- Job: carries a spray drop beside a drone's rear arm and lets it swing up by 90 degrees, so that another arm can pass beneath during folding.
- Need: 6,000 a year.
- Datum: the arm's axis; x along the arm, z up, in mm. The drop's knuckle turns against the plane x = 0, on its +x side.
- Arm: carbon tube, 30 outside, not to be drilled.
- Knuckle: M4 pivot at y = -36, z = 13. Two holes for a 4 mm pin, 12 from the pivot and 90 degrees apart, mark "down" and "up". Only its tongue keeps to the +x side: its shelf, 39 along x and 21 along y, lies centred under the pivot, across x = 0. The shelf's top is at z = 1.5 when the drop hangs, 11.5 from the pivot, and swings up toward -y.
- A bought index plunger, M8 x 1 with 10 of thread, works those holes from y = -36, z = 25.
- The drop weighs up to 0.2 kg, 150 below the pivot: 1.2 N m at a 4 g shock.
- The drop must stop by itself at both ends, so that the pin finds its hole.
- Spray, grit, gloved hands.

It must grip a tube and offer a flat face square to it. I mould both in PA6-GF30 and part the mould on that face, x = 0. The tube's bore is then drawn from both sides and needs no side core; it measures 30 mm at the middle and opens by 0.4 mm toward its ends. A slit and two M3 screws close it on the arm. The screws' holes do run across the draw, one in each half of the mould, so each takes a small side core.

The face belongs to a 4 mm cheek. Its lower and outer edges stop the knuckle, one when the drop hangs and one when it is raised.

The 1.2 N m at a 12 mm radius puts 100 N on the plunger. A boss 10 mm deep takes its whole thread, at about 1.2 MPa of mean bearing pressure. The pivot has a boss of the same depth.

Both holes are cored small. The pivot's is then drilled to 4.1 mm and the plunger's tapped, since play there would let the drop rattle.

CAD program (build123d, mm):

```python
"""Folding adapter."""

from math import radians, tan
from build123d import *

DRAFT = 0.6
SLIT, FIT, LEAD_IN = 1.5, 0.1, 0.5  # clamp slit, play of a seat, chamfer at its mouth
M3_CLEAR = 3.4
TUBE_D = 30
DROP_SIDE = 36
ADAPTER_LONG = 39
ADAPTER_SCREWS = [(-10, 22), (10, 22)]
ADAPTER_LUG = 2.7
ROOT_Z = (-1.5, -8.5, -52)
DROP_PIVOT_Z = 13
KNUCKLE_BOLT = 4
DROP_CHEEK = 4
DROP_BOSS = 10
INDEX_R = 12
INDEX_THREAD = (8, 1)
CUT = Mode.SUBTRACT
ALONG_X = Plane.YZ  # sketch axes y, z


def slope(angle):
    return tan(radians(angle))


def box(x0, x1, y0, y1):
    return [(x0, y0), (x1, y0), (x1, y1), (x0, y1)]


def drawn(outline, plane, r=0):
    with BuildSketch(plane) as sketch:
        Polygon(*outline, align=None)
        if r:
            fillet(sketch.vertices(), r)
    return sketch.sketch


def drafted(sketch, plane, high, taper, mode):
    """Extrudes a sketch off its plane, and leans its sides in by the taper."""
    with BuildPart() as prism:
        extrude(sketch, high, dir=plane.z_dir)
        if taper:
            sides = prism.faces().filter_by(lambda face: abs(face.normal_at().dot(plane.z_dir)) < 0.5)
            draft(sides, Plane(plane.origin, z_dir=plane.z_dir * high), taper)
    add(prism.part, mode=mode)


def pad(outline, z0, z1, taper=0, r=0, on=Plane.XY, mode=Mode.ADD):
    """An outline with corner radius r, extruded from z0 to z1; it narrows toward z1 by the taper."""
    drafted(drawn(outline, on.offset(z0), r), on.offset(z0), z1 - z0, taper, mode)


def slab(outline, half, taper=1, r=0, on=Plane.XY, mode=Mode.ADD):
    """A pad to both sides of a parting plane."""
    for side in (1, -1):
        pad(outline, 0, side * half, taper, r, on, mode)


def posts(centres, d, z0, z1, taper=0, on=Plane.XY, mode=Mode.ADD):
    """Round bosses or holes, d across at z0, that narrow toward z1 by the taper."""
    high, way = abs(z1 - z0), Rot(X=0 if z1 > z0 else 180)
    upright = (Align.CENTER, Align.CENTER, Align.MIN)
    with Locations(*[on.location * Pos(x, y, z0) * way for x, y in centres]):
        if taper:
            Cone(d / 2, d / 2 - high * slope(taper), high, align=upright, mode=mode)
        else:
            Cylinder(d / 2, high, align=upright, mode=mode)


def holes(centres, d, z0, z1, taper=0, on=Plane.XY):
    posts(centres, d, z0, z1, taper, on, CUT)


def turned(profile, on=Plane.XY, mode=Mode.ADD):
    """A profile of (radius, height), revolved about the plane's normal."""
    revolve(drawn(profile, Plane(on.origin, on.x_dir, -on.y_dir)), Axis(on.origin, on.z_dir), mode=mode)


O = [(0, 0)]
DROP_PIVOT, DROP_INDEX = (-DROP_SIDE, DROP_PIVOT_Z), (-DROP_SIDE, DROP_PIVOT_Z + INDEX_R)


def moulded_folding_adapter():
    """A slit collar with a cheek, on whose face x = 0 the knuckle turns; the cheek's lower and outer edges stop it."""
    end, under = ADAPTER_LONG / 2, -ROOT_Z[0]
    out = under - DROP_PIVOT_Z
    cheek = [(y - DROP_SIDE, z) for y, z in ((22, under), (0, under), (-8, 5.2), (out, DROP_PIVOT_Z), (out, 24), (-4, 30), (4, 30), (28, 14))]
    with BuildPart() as adapter:
        pad(cheek, 0, -DROP_CHEEK, DRAFT, on=ALONG_X)
        posts([DROP_PIVOT], 11, 0, -DROP_BOSS, DRAFT, ALONG_X)
        posts([DROP_INDEX], 14.5, 0, -DROP_BOSS, DRAFT, ALONG_X)
        lug = ADAPTER_LUG + (ADAPTER_SCREWS[1][0] - 2.5) * slope(DRAFT)
        slab(box(8, 27, -lug, lug), end - 2, DRAFT, on=ALONG_X)
        for side in (1, -1):
            posts(O, TUBE_D + 5.8, 0, side * end, DRAFT, ALONG_X)
            r = TUBE_D / 2 + end * slope(DRAFT)
            turned([(0, 0), (TUBE_D / 2, 0), (r, side * (end - LEAD_IN)), (r + LEAD_IN, side * end), (0, side * end)], ALONG_X, CUT)
            pad(box(0, 30, 0.1 - SLIT / 2, SLIT / 2 - 0.1), 0, side * end, -DRAFT, on=ALONG_X, mode=CUT)
        holes(ADAPTER_SCREWS, M3_CLEAR, -5, 5)
        holes([DROP_PIVOT], KNUCKLE_BOLT - 0.2, -DROP_BOSS, 0, 1, ALONG_X)
        holes([DROP_INDEX], INDEX_THREAD[0] - 1.3, -DROP_BOSS, 0, 1, ALONG_X)
    return adapter.part


with BuildPart() as adapter:
    add(moulded_folding_adapter())
    holes([DROP_INDEX], INDEX_THREAD[0], -DROP_BOSS, 0, on=ALONG_X)
    holes([DROP_PIVOT], KNUCKLE_BOLT + FIT, -DROP_BOSS, 0, on=ALONG_X)

result = adapter.part
```
